We need the piece that carries a crane eye at each front corner of a self-propelled machine weighing up to 5 t.

Datum is the upper face of the 20 mm steel chassis plate. Its corner is cut off at 45° over a length of 107 mm. The bought swivel eye has an M24 stud, 25 mm long, and a bearing face 78 mm across. It points outward, square to that cut. Its bearing face lies in the plane of the cut, with its axis 110 mm above the datum and midway along the cut.

From inside, a welded brace 15 mm thick and 120 mm high meets the back of the piece at 45°, its middle 30 mm to one side of the eye's axis.

With only two slings pulling, the eye takes 25 kN upward and 14 kN inward, 81 mm in front of its bearing face. It lives outdoors. Make 20 a year.

The eye's stud sets the thickness: 25 mm of S355 gives the M24 thread its full length. I laser-cut the blank and weld it upright on the chassis plate. The hole is drilled and tapped afterwards, so welding cannot distort the thread.

The foot is 96 mm wide, which leaves over 5 mm for the weld at each end of the 107 mm cut. The sides taper to 84 mm at the top, 45 mm above the eye's axis, with 30 mm corner radii. The 78 mm bearing face still lies wholly on metal.

Alone, the plate would not do. The moment at its foot is 25 kN × 93.5 mm + 14 kN × 110 mm = 3.9 kNm. On 96 × 25² / 6 = 10,000 mm³ that makes 390 MPa, above yield. The brace has to take the tilt, so the back stays flat for its weld.

The part in CadQuery (millimetres):

```python
"""Front lifting lug, drawn lying flat. The origin is on the eye's axis in the bearing face, 110 above the chassis plate's upper face; x points up and z outward."""

import cadquery as cq

PLATE_TOP = 755
LIFT_SEAT_Z = 865
LIFT_LUG_T = 25

foot = PLATE_TOP - LIFT_SEAT_Z

lug = (
    cq.Workplane("XY")
    .polyline([(foot, -48), (45, -42), (45, 42), (foot, 48)])
    .close()
    .extrude(-LIFT_LUG_T)
    .edges("|Z and >X")
    .fillet(30)
    .faces(">Z")
    .workplane(origin=(0, 0, 0))
    .hole(24)
)

result = lug
```
